This is the moving crossbeam of a laser cutter, with two cutting heads running on its front. Datum: mid-length, mid-height, on the back face; x along, y up, z forward.

- End blocks at x = ±439, each held by two M5 at y = ±10.5, z = 6.5.
- Two carrying plates underneath, 820 mm apart: M4 at x = ±386 and ±414, 3 mm dowels at x = ±378 and ±433, all at z = 6.3.
- Two 6 mm steel rods at y = ±16, z = 32, full length. Rollers 17 mm across run on them, with axes at y = ±26.5.
- A 15 mm wide belt runs at z = 44.5 and returns at z = 21.5.
- A tray hangs on the back from M5 screws at y = 0.
- Home switches underneath: M3 pairs, 12 mm apart, about x = ±354, at z = 6.3.
- Cable clips and an earth lead on top: M3 at x = ±433, z = 6 and 20.7.
- Load: 2.2 kg at mid-span, with less than 0.1 mm sag.
- 300 a year, in smoke and dust.

Rods, belt, tray and end blocks all need features that run the full length, so an extrusion in 6063-T6 gives them in one pass. The hollow and the ports need a porthole die with cores, which is affordable at 263 m a year.

The section is 46 x 38 mm and hollow, so the belt returns inside, out of the dust. The front neck is 34.6 mm wide and clears the rollers by 0.7 mm a side. The rods lie in side grooves. A scored line 0.8 mm deep in front of and behind each rod closes the lips over it, so no screws are needed.

A T-slot in the back takes the tray's nuts anywhere along the beam. Two 4.2 mm ports are tapped M5 at the ends for the blocks. The remaining holes are drilled through 4 mm walls.

Those side walls alone give about 75,000 mm⁴. The sag is 22 N x 820³ / (48 x 69,000 x 75,000) = 0.05 mm.

CAD program (FreeCAD, mm):

```python
"""Beam, in the brief's axes. The direction names are those of a section lying on its back: UP is the brief's forward, REAR its up and FRONT its down."""

import math
import FreeCAD as App
import Part
from FreeCAD import Vector

RAIL_SPAN = 820
BEAM_L = 878
COARSE = {3: 0.5, 4: 0.7, 5: 0.8, 6: 1.0}
LEAD_IN = 0.5
DOWEL_D = 3
DOWEL_PLAY = 0.02
RAIL_W, RAIL_H = 46, 38
RAIL_WALL, RAIL_DECK = 4, 5.5
SHOULDER_H, NECK_W, NECK_H = 24, 34.6, 26.5
SIDE_GROOVE = (9.5, 18, 1.3)  # from, to, deep
CHANNEL_W, CHANNEL_H = 21, 36
ROD_D, ROD_SPAN, ROD_H = 6, 32, 32
SWAGE = (4, 1.1, 0.8)  # the score that is rolled in on each side of a rod: from its axis, wide, deep
SLOT_MOUTH, SLOT_LIP, SLOT_W, SLOT_H = 5.2, 1.8, 9, 7.5  # mouth and lips as slot 5 of aluminium profiles
PORT_SPAN, PORT_H, PORT_BOSS = 21, 6.5, (15, 10.5)  # screw ports
HOME_AHEAD, HOME_SPAN, SIDE_HOLE_H = 10, 12, 6.3  # a home switch's seat lies this far before the stop
TROLLEY_IN = 37
CARRIAGE_L = 78
CARRIAGE_ROLLERS = (60, 48)
REAR = Vector(0, 1, 0)
FRONT = Vector(0, -1, 0)
BOTH = (-1, 1)
HEAD_END = RAIL_SPAN / 2 - TROLLEY_IN - CARRIAGE_L / 2  # the middle of a head's carriage at its stop


def grid(xs, ys, zs):
    return [Vector(x, y, z) for x in xs for y in ys for z in zs]


def pair(span):
    return (-span / 2, span / 2)


def tapped(mouths, way, d, depth):
    return [Part.makeCylinder(d / 2, depth + 0.5, mouth - way * depth, way) for mouth in mouths]


def dowel_holes(mouths, way, depth):
    """Reamed holes with a lead-in."""
    radius = (DOWEL_D + DOWEL_PLAY) / 2
    holes = []
    for mouth in mouths:
        holes.append(Part.makeCylinder(radius, depth - LEAD_IN, mouth - way * depth, way))
        holes.append(Part.makeCone(radius, radius + LEAD_IN, LEAD_IN, mouth - way * LEAD_IN, way))
    return holes


def outline(corners):
    """A bar of the beam's length through corners; a third value rounds that corner."""
    points = [Vector(c[0], c[1], -BEAM_L / 2) for c in corners]
    edges, ends = [], []
    for i, corner in enumerate(corners):
        point = points[i]
        if len(corner) < 3:
            ends.append((point, point, None))
            continue
        radius = corner[2]
        back = (points[i - 1] - point).normalize()
        ahead = (points[(i + 1) % len(points)] - point).normalize()
        half_angle = back.getAngle(ahead) / 2
        reach = radius / math.tan(half_angle)
        middle = point + (back + ahead).normalize() * (radius / math.sin(half_angle) - radius)
        ends.append((point + back * reach, point + ahead * reach, middle))
    for i, (start, end, middle) in enumerate(ends):
        if middle is not None:
            edges.append(Part.Arc(start, middle, end).toShape())
        edges.append(Part.LineSegment(end, ends[(i + 1) % len(ends)][0]).toShape())
    return Part.Face(Part.Wire(edges)).extrude(Vector(0, 0, BEAM_L))


def both_sides(corners):
    """The corners of one half, followed by those of its mirror image."""
    return corners + [(-c[0], *c[1:]) for c in reversed(corners)]


def rail():
    """The beam's extrusion: a T-slot in the back, two rod grooves, a belt channel in the front, and a hollow for the belt's return.
    The rods are laid into the open grooves from the side; a wheel then scores the metal beside them, which closes the lips."""
    half, neck, (low, high, deep), (boss_w, boss_h) = RAIL_W / 2, NECK_W / 2, SIDE_GROOVE, PORT_BOSS
    skin = [(SLOT_W / 2, SLOT_H), (SLOT_W / 2, SLOT_LIP), (SLOT_MOUTH / 2, SLOT_LIP), (SLOT_MOUTH / 2, 0), (half, 0, 0.8),
            (half, low), (half - deep, low + 1), (half - deep, high - 1), (half, high), (half, SHOULDER_H, 0.8), (neck, NECK_H),
            (neck, RAIL_H, 1), (CHANNEL_W / 2 + 1, RAIL_H), (CHANNEL_W / 2, CHANNEL_H)]
    room = [(boss_w, boss_h, 3), (boss_w, RAIL_WALL, 1), (half - RAIL_WALL, RAIL_WALL, 1), (half - RAIL_WALL, SHOULDER_H - 1.5),
            (CHANNEL_W / 2, NECK_H - 1, 1), (CHANNEL_W / 2, CHANNEL_H - RAIL_DECK, 1)]
    grooves = [Part.makeCylinder(ROD_D / 2, BEAM_L, Vector(ROD_SPAN / 2, ROD_H, -BEAM_L / 2))]
    off, wide, sunk = SWAGE
    for h in (ROD_H - off, ROD_H + off):
        grooves.append(outline([(neck, h - wide / 2), (neck, h + wide / 2), (neck - sunk, h)]))
    grooves.append(Part.makeCylinder((5 - COARSE[5]) / 2, BEAM_L, Vector(PORT_SPAN / 2, PORT_H, -BEAM_L / 2)))
    grooves += [g.mirror(Vector(0, 0, 0), Vector(1, 0, 0)) for g in grooves]
    bar = outline(both_sides(skin)).cut([outline(both_sides(room)), *grooves])
    # from a section in XY to one in YZ
    return bar.rotated(Vector(0, 0, 0), Vector(1, 1, 1), 120)


def home_seat(roller, end, side):
    """Two M3 holes in a rail's side for the builder's home switch. The screw head of the leading roller trips it just before the stop."""
    mouths = [Vector(end * (roller - HOME_AHEAD) + u, side * RAIL_W / 2, SIDE_HOLE_H) for u in pair(HOME_SPAN)]
    return tapped(mouths, Vector(0, side, 0), 3, RAIL_WALL)


BEAM_HOLES = []
for end in BOTH:
    BEAM_HOLES += tapped(grid([end * BEAM_L / 2], pair(PORT_SPAN), [PORT_H]), Vector(end, 0, 0), 5, 13)
BEAM_HOLES += tapped(grid(pair(BEAM_L - 12), [RAIL_W / 2], (6, 20.7)), REAR, 3, RAIL_WALL)  # for the builder's cable clips and earth lead
BEAM_HOLES += tapped(grid((*pair(RAIL_SPAN - 48), *pair(RAIL_SPAN + 8)), [-RAIL_W / 2], [SIDE_HOLE_H]), FRONT, 4, RAIL_WALL)
BEAM_HOLES += dowel_holes(grid((*pair(RAIL_SPAN - 64), *pair(BEAM_L - 12)), [-RAIL_W / 2], [SIDE_HOLE_H]), FRONT, RAIL_WALL)  # they set the carrying plates square
for end in BOTH:
    BEAM_HOLES += home_seat(HEAD_END + CARRIAGE_ROLLERS[0] / 2, end, -1)

result = rail().cut(BEAM_HOLES)
Part.show(result)
```
